- Bright trim under and beside the lower half of the window in a robot's face; it shows from afar which way the head looks.
- Datum: the face's middle line and the floor.
- It is glued to the flat front of the face.
- Window pocket, as half width and z: (37, 1054) down to (23, 987).
- A groove surrounds the window; its inner edge runs from (53, 1054) to (33, 967).
- The lowest camera lens, at z 1001, is 7 mm across and lies 3.7 mm behind the face's front. It must see 48° off its axis.
- Touched when the window is wiped.
- Ten needed a year.

A bright metal edge on a painted face is simplest as real metal: 2 mm aluminium sheet, laser-cut, tumbled so that no edge catches the cloth, and anodised clear.

The inner edge follows the window's pocket 0.3 mm outside it, so glue and tolerances don't push the trim over the opening. The outer edge runs from half width 46 at the top to 30 at the bottom. It stays 7 mm inside the groove at the top and 10 mm above it at the bottom, so the trim lies on flat face everywhere. The arms are 8.7 mm wide at their ends and the bar below is 9.7 mm high, enough for the glue.

The trim stands 2 mm proud, so its front is 5.7 mm ahead of the lowest lens and 10.8 mm below its rim. That leaves about 62° free, well beyond the 48° needed.

CAD program (FreeCAD, mm):

```python
"""Face trim."""

import FreeCAD as App
import Part
from FreeCAD import Vector

FACE_Y = -70
TRIM, TRIM_T = ((37.3, 1054), (46, 1054), (30, 977), (23.2, 986.7)), 2


def trim_outline():
    inner, outer, low, corner = TRIM
    return [inner, outer, low, (-low[0], low[1]), (-outer[0], outer[1]), (-inner[0], inner[1]), (-corner[0], corner[1]), corner]


points = [Vector(x, FACE_Y - TRIM_T, z) for x, z in trim_outline()]
trim = Part.Face(Part.makePolygon(points + points[:1])).extrude(Vector(0, TRIM_T, 0))

result = trim
Part.show(result)
```
